We're after the fixed lower bearing point of a couch's scissor lift, one on each side.

Origin is the pivot axis. The steel base plate lies 70 mm below it. A 45 mm axle turns in a bought flanged bush, 50 outside, 25 long behind its flange. At the lowest position the lift pushes horizontally forward on each side with up to 90 kN, and about 3 kN down. Forward of the axis there is room for 62, up to a plinth. In the lug's own plane another link comes down to 71 above the axis. To the rear there is space. The two sides must line up, or the axle binds. The area is dry and closed. 300 a year.

The push acts 70 above the base, so the foot is loaded by 90 kN x 70 = 6.3 kN m and wants length in the direction of the push. I run it from 110 behind the axis to 58 in front. On 25 mm plate that gives 54 MPa of bending and 21 of shear. S355 carries this easily and welds to the base.

The plate is 25 thick, as long as the bush, so the bush is supported over its whole length. The 90 kN presses on its seat with 72 MPa.

The lug tapers to a rounded top 46 above the axis, well under the link that comes down, with 21 of wall over the seat. The outline is cut from plate. The seat is bored only after welding, in line with its mate, so that weld shrinkage cannot cock the axle. It is bored to 50 H7, 50.000 to 50.025. A bought bush already comes some 0.045 to 0.085 over its 50, so it is pressed in with 0.02 to 0.085 of interference. In a seat of 49.94 its bore would close by at least 0.06 more and could grip the axle.

The part in build123d (millimetres):

```python
"""Pivot lug."""

from build123d import *

CRANK_Z = (15, 100)
LINK_T = 25
PIVOT_Z = (105, 770)
BUSH_D = 50


def side(x):
    """Sketch plane in y and z; it extrudes toward +x."""
    return Plane.YZ.offset(x)


def eye(d, *points):
    with Locations(*points or [(0, 0)]):
        Circle(d / 2, mode=Mode.SUBTRACT)


def outline(*points, mode=Mode.ADD):
    area = sum(a[0] * b[1] - a[1] * b[0] for a, b in zip(points, points[1:] + points[:1]))
    Polygon(*(points if area > 0 else points[::-1]), align=None, mode=mode)


BASE_TOP = CRANK_Z[0] + 20
BUSH_SEAT = BUSH_D  # bored H7 after welding; the bush itself comes oversize for the press fit

with BuildPart() as part:
    with BuildSketch(side(-LINK_T / 2)) as lug:
        outline((-110, BASE_TOP - PIVOT_Z[0]), (58, BASE_TOP - PIVOT_Z[0]), (46, 46), (-42, 46))
        fillet(lug.vertices().group_by(Axis.Y)[-1], 35)
        eye(BUSH_SEAT)
    extrude(amount=LINK_T)

result = part.part
```
